Eleven of these stand in a row in each pole of a two-pole breaker and chop the arc into short pieces. That makes eleven million a year, so keep it simple to make and to load.

They are held between two insulating cheeks, 1 mm thick, whose inner faces are 13 mm apart. Datum is the cheeks' lower edge. Each cheek has two slots per plate, 0.8 mm wide and 1.94 mm high, centred 3 and 9 mm up; the next plate follows at 1.8 mm. The plates should hold the cheeks together until the stack is in the case. There is free height from 0.6 mm below the datum to 15 mm above. The arc comes in from the top, near the middle, and should be drawn down into the stack, away from the cheeks.

The plate must be magnetic to draw the arc in, so it is mild steel, blanked flat from 0.8 mm strip to suit the slots. At 1.8 mm pitch that leaves 1.0 mm of air between plates. A thin nickel coat keeps off rust.

The body is 13 mm wide and 15 mm high, from 0.5 mm below the datum to 14.5 mm above, nearly all the height there is. More steel takes up more of the arc's heat.

A tapered notch is cut in the top edge, 7 mm wide at the mouth and 7 mm deep, narrowing to about 1.2 mm. The steel on both sides pulls the arc down to the notch's floor and keeps it in the middle, away from the cheeks.

Two tabs on each side, 2 mm high and 1 mm long, press into the 1.94 mm slots and so hold the stack together. Left and right are alike, so the plate can be turned face about when loaded.

The part in OpenSCAD (millimetres):

```openscad
// Splitter plate. Y runs up from its own lower edge, 0.5 mm below the cheeks' lower edge.

$fn = 96;

splitter_t = 0.8;
splitter_w = 13;
splitter_h = 15;
tabs = [3.5, 9.5];
tab_w = 2;
cheek_size = [21.2, 12, 1];

// Polygon with all its corners, outer and inner, rounded to r
module outline(points, r) {
    offset(r = -r) offset(delta = r)
        offset(r = r) offset(delta = -r)
            polygon(points);
}

x = splitter_w / 2;

linear_extrude(splitter_t) {
    outline([
        [-x, 0], [x, 0], [x, splitter_h], [3.5, splitter_h],
        [0.6, 8], [-0.6, 8], [-3.5, splitter_h], [-x, splitter_h]
    ], r = 0.4);
    for (side = [-1, 1], y = tabs)
        translate([side * x, y])
            square([2 * cheek_size[2], tab_w], center = true);
}
```
